A belt high in a floor robot has to turn a side brush close to the floor, and this piece joins the two. All heights are above the floor: a 1.5 mm round belt arrives at 59.1 mm from a pulley of 14 mm pitch diameter at 131 rpm, and the brush wants 115 rpm and 5 mN m. A greased plastic sleeve guides the piece from 34 to 57 mm, 7.8 mm wide at the bottom and 8.3 mm at the top, and a cover at 61.6 mm, 1.6 mm thick, has a hole of 8.3 mm and a skirt 10 mm from the axis. The brush has a square socket of 5.2 mm, open at 15.5 mm with its floor at 9.0 mm, and is held by a 2.6 mm tapping screw from below. We need 400,000 a year.

The speeds give the pulley: 14 x 131/115 = 16 mm at the belt's middle. Its rims of 18 mm stay 1 mm inside the skirt. I mould pulley and spindle as one piece in acetal, which slides well and leaves no joint to slip.

The spindle is 8 mm thick at the pulley and tapers by 0.6 degrees a side like its sleeve, so it draws from the mould and keeps about 0.3 mm of clearance all the way down. The pulley's underside rests on the sleeve and carries the brush. The cover, 0.4 mm above the pulley, keeps the piece from being pushed up.

At the foot a 5 mm square takes the torque, so the screw only has to hold the brush up. The square ends 0.1 mm short of its socket's floor, so the brush is clamped against the shoulder at 15.5 mm. A long core from above leaves walls of about 1.6 mm and meets the screw's pilot hole.

CAD program (FreeCAD, mm):

```python
"""Brush pulley."""

import math
import FreeCAD as App
import Part
from FreeCAD import Vector

THIN = 1.6  # web and walls of this piece, the cover, and the floor under the brush's socket
FINE_DRAFT = 0.6  # bosses, ribs and deep bores
LEAD_IN = 0.3
SCREW_L = 8
PILOT = 2.1
BELT_D, BELT_Z = 1.5, 59.1
LARGE_PULLEY = 16
PULLEY_W = 4.2
PULLEY_Z, PULLEY_TOP = BELT_Z - PULLEY_W / 2, BELT_Z + PULLEY_W / 2
BRUSH_SEAT_Z = 7.4
BRUSH_TOP = 15
SPINDLE_D, SQUARE = 8, 5
SPINDLE_Z = BRUSH_SEAT_Z + THIN
BRUSH_COVER_Z = PULLEY_TOP + 0.4


def lean(height, angle=FINE_DRAFT):
    return abs(height) * math.tan(math.radians(angle))


def turned(profile):
    """Revolves a profile of (radius, z) about the Z axis."""
    points = [Vector(r, 0, z) for r, z in profile]
    face = Part.Face(Part.makePolygon(points + points[:1]))
    return face.revolve(Vector(0, 0, 0), Vector(0, 0, 1), 360)


def rounded_square(size, radius, z):
    """The outline of a square with rounded corners, level at z."""
    c = size / 2 - radius
    corners = [(c, c), (-c, c), (-c, -c), (c, -c)]
    arcs = [Part.makeCircle(radius, Vector(x, y, z), Vector(0, 0, 1), 90 * i, 90 * (i + 1))
            for i, (x, y) in enumerate(corners)]
    edges = []
    for i, arc in enumerate(arcs):
        start = arcs[i - 1].valueAt(arcs[i - 1].LastParameter)
        end = arc.valueAt(arc.FirstParameter)
        edges += [Part.makeLine(start, end), arc]
    return Part.Wire(edges)


def pulley_rim(d):
    """The outline of a pulley for round belt, from its lower face to its upper."""
    floor, rim, half = d / 2 - BELT_D / 2, d / 2 + 1, 0.53
    mouth = half + lean(rim - floor, 20)
    return [(rim, PULLEY_Z), (rim, BELT_Z - mouth), (floor, BELT_Z - half),
            (floor, BELT_Z + half), (rim, BELT_Z + mouth), (rim, PULLEY_TOP)]


shoulder, top = BRUSH_TOP + 0.5, BRUSH_COVER_Z + THIN
foot = SPINDLE_D / 2 - lean(PULLEY_Z - shoulder)
web = PULLEY_Z + THIN
pulley = turned([
    (0, shoulder), (foot, shoulder), (SPINDLE_D / 2, PULLEY_Z),
    *pulley_rim(LARGE_PULLEY),
    (LARGE_PULLEY / 2 - 2.2, PULLEY_TOP), (LARGE_PULLEY / 2 - 2.4, web),
    (SPINDLE_D / 2, web), (SPINDLE_D / 2 - 0.06, top), (0, top),
])

# Square drive end, narrowing downward
end_z = SPINDLE_Z + 0.1
inset = lean(shoulder - end_z)
square = Part.makeLoft([
    rounded_square(SQUARE - 2 * inset, 0.6 - inset, end_z),
    rounded_square(SQUARE, 0.6, shoulder),
], True, True)
pulley = pulley.fuse(square).removeSplitter()

# The tapered hole of a tapping screw, PILOT across in the middle of the thread's grip,
# and the deep pocket above it
pocket_z = shoulder + 2
pocket_r = SPINDLE_D / 2 - THIN
pilot_r = PILOT / 2 + lean(SCREW_L / 3)
mouth_z = end_z + LEAD_IN
core = turned([
    (0, end_z), (pilot_r + LEAD_IN, end_z), (pilot_r, mouth_z),
    (pilot_r - lean(pocket_z - mouth_z), pocket_z),
    (pocket_r - lean(top - pocket_z), pocket_z),
    (pocket_r, top), (0, top),
])

result = pulley.cut(core)
Part.show(result)
```
